An encoder cable plugs in on top of a motor's plastic cover, and this part makes that inlet, tight to IP65, 60,000 a year. From the cover's flat top as datum, the cover (PBT) has a 10.2 mm square window with 1.6 mm corners, and round it a step 0.7 mm wide and 0.6 mm deep. The plug takes nine 0.6 mm pins on a 2 mm grid, which run from 2.5 mm below the datum to 6 mm above it; its nose needs 7 mm square, with 1.5 mm corners, clear down to 2.1 mm, with a key on one side. Its M2 screws sit at ±5 mm along the motor and ±4.5 mm across, in brass inserts of 3 x 3 mm, and its rubber seal needs an upright band of 16.8 x 18.2 mm to sit round. The height above the cover is limited to 10.5 mm.

Welding needs the same plastic on both sides, so this is PBT too, moulded round the pins and inserts.

The joint is an ultrasonic shear weld. As moulded, the spigot's band is 0.25 mm a side wider than the window; it melts 0.9 mm in, and the step takes the melt. The welded shape shows this as a collar in the step. Below it a 10 mm spigot guides the part in.

A plate of 22.6 x 26.6 mm, 0.8 mm thick, covers the window, and the step above it, up to 2.1 mm, holds the seal. The floor round the pins is 2.1 mm thick.

The shroud stands 6.3 mm high, 0.3 mm above the pin tips. It has a 10.4 mm waist and widens to 14.4 mm only at the screws, with about 0.5 to 0.7 mm of wall round each insert. The mouth is 7.2 mm square; its 1.5 mm corners keep 0.76 mm between mouth and inserts.

The part in build123d (millimetres):

```python
"""Encoder receptacle, drawn as it is once welded into the cover. For the mould, set welded to False: the band then has its 0.25 mm a side to melt."""

import functools
import math
from build123d import *

LEAD_IN = 0.3
NUT_D = 3
NUT_L = 3
ROUND_R = 0.5
WINDOW = 10.2
WINDOW_R = 1.6
SIGNAL_PLATE = (22.6, 26.6, 0.8, 2.5)  # length, width, height, corner
SIGNAL_STEP = (16.8, 18.2, 2.1, 2)
SIGNAL_BLOCK = (14.4, 13.4, 6.3, 1.5)
SIGNAL_WAIST, SIGNAL_LOBE, SIGNAL_MOUTH, SIGNAL_KEY = 10.4, 4.2, 7.2, 1.2
SIGNAL_SPIGOT, SIGNAL_SPIGOT_H, SIGNAL_SPIGOT_WALL = 10, 2, 1
SHEAR, WELD_DEEP = 0.25, 0.9  # ultrasonic shear joint: the spigot's band is that much wider a side than the cover's window, and melts that far into it
TRAP_DEEP = 0.6
SIGNAL_NUTS = [(a * 5, b * 4.5) for a in (-1, 1) for b in (-1, 1)]
SIGNAL_PIN_D = 0.6
SIGNAL_PITCH = 2
SIGNAL_PINS = [(a * SIGNAL_PITCH, b * SIGNAL_PITCH) for b in (-1, 0, 1) for a in (-1, 0, 1)]
PLUG_DRAFT = 0.5


def outline(corners):
    """A face through corners (x, y, radius)."""
    points, edges, spans = [Vector(x, y) for x, y, _ in corners], [], []
    for k, (here, (_, _, r)) in enumerate(zip(points, corners)):
        a, b = (points[k - 1] - here).normalized(), (points[(k + 1) % len(points)] - here).normalized()
        half = math.radians(a.get_angle(b)) / 2
        spans.append((here + a * r / math.tan(half), here + (a + b).normalized() * r * (1 / math.sin(half) - 1), here + b * r / math.tan(half)))
    for k, (start, middle, end) in enumerate(spans):
        if (start - spans[k - 1][2]).length > 1e-6:
            edges.append(Edge.make_line(spans[k - 1][2], start))
        if corners[k][2]:
            edges.append(Edge.make_three_point_arc(start, middle, end))
    face = Face(Wire(edges))
    return face if face.normal_at().Z > 0 else -face


def station(z):
    return Plane.XY.offset(z)


def drafted(sketch, amount, angle):
    """A sketch extruded with its walls leaning in by angle (out, if negative), as true planes and cones."""
    solids = []
    for face in sketch.faces():
        way = face.normal_at() * amount
        prism = Solid.extrude(face, way)
        walls = [f for f in prism.faces() if abs(f.normal_at().dot(way.normalized())) < 0.5]
        solids.append(prism.draft(walls, Plane(face.center(), z_dir=way), angle))
    return solids


def round_window(grow):
    """The outline of the cover's window, grown all round."""
    half = WINDOW / 2 + grow
    return outline([(a * half, b * half, WINDOW_R + grow) for a, b in ((1, 1), (-1, 1), (-1, -1), (1, -1))])


@functools.cache
def signal_shroud(welded=True):
    """As moulded, the spigot's band is wider than the window; as welded, the part that has melted lies in the step round it."""
    length, width, top, corner = SIGNAL_BLOCK
    bands = [(SHEAR * (1 + WELD_DEEP / TRAP_DEEP), TRAP_DEEP), (0, TRAP_DEEP + WELD_DEEP)] if welded else [(SHEAR, TRAP_DEEP + WELD_DEEP)]
    with BuildPart() as body:
        for size in (SIGNAL_PLATE, SIGNAL_STEP):
            with BuildSketch():
                RectangleRounded(size[0], size[1], size[3])
            extrude(amount=size[2])
            fillet(body.faces().sort_by(Axis.Z)[-1].edges(), ROUND_R / 2)
        with BuildSketch(station(SIGNAL_STEP[2]), mode=Mode.PRIVATE) as block:  # shroud, with a lobe for each plug screw
            Rectangle(SIGNAL_WAIST, width)
            with GridLocations(1, width - SIGNAL_LOBE, 1, 2):
                Rectangle(length, SIGNAL_LOBE)
            fillet(block.vertices().filter_by(lambda v: abs(v.X) > SIGNAL_WAIST / 2 + 0.1), corner)
        add(drafted(block.sketch, top - SIGNAL_STEP[2], PLUG_DRAFT))
        fillet(body.faces().sort_by(Axis.Z)[-1].edges(), ROUND_R / 2)
        with BuildSketch(station(top), mode=Mode.PRIVATE) as shape:  # mouth, with a keyway for the plug's key
            RectangleRounded(SIGNAL_MOUTH, SIGNAL_MOUTH, corner)
            with Locations((SIGNAL_MOUTH / 2, 0)):
                Rectangle(SIGNAL_KEY, SIGNAL_KEY)
        add(drafted(shape.sketch, SIGNAL_STEP[2] - top, PLUG_DRAFT), mode=Mode.SUBTRACT)
        for grow, deep in [*bands, ((SIGNAL_SPIGOT - WINDOW) / 2, SIGNAL_SPIGOT_H)]:  # spigot into the cover's window
            with BuildSketch():
                add(round_window(grow))
                add(round_window((SIGNAL_SPIGOT - WINDOW) / 2 - SIGNAL_SPIGOT_WALL), mode=Mode.SUBTRACT)
            extrude(amount=-deep)
        chamfer(body.faces().sort_by(Axis.Z)[0].outer_wire().edges(), LEAD_IN)
    return body.part


welded = True

shroud = signal_shroud(welded)
with BuildPart() as receptacle:
    add(shroud)
    with Locations(station(SIGNAL_BLOCK[2])):  # room of the nuts and pins that are moulded in
        with Locations(*SIGNAL_NUTS):
            Hole(NUT_D / 2, NUT_L)
        with Locations(*SIGNAL_PINS):
            Hole(SIGNAL_PIN_D / 2)

result = receptacle.part
```
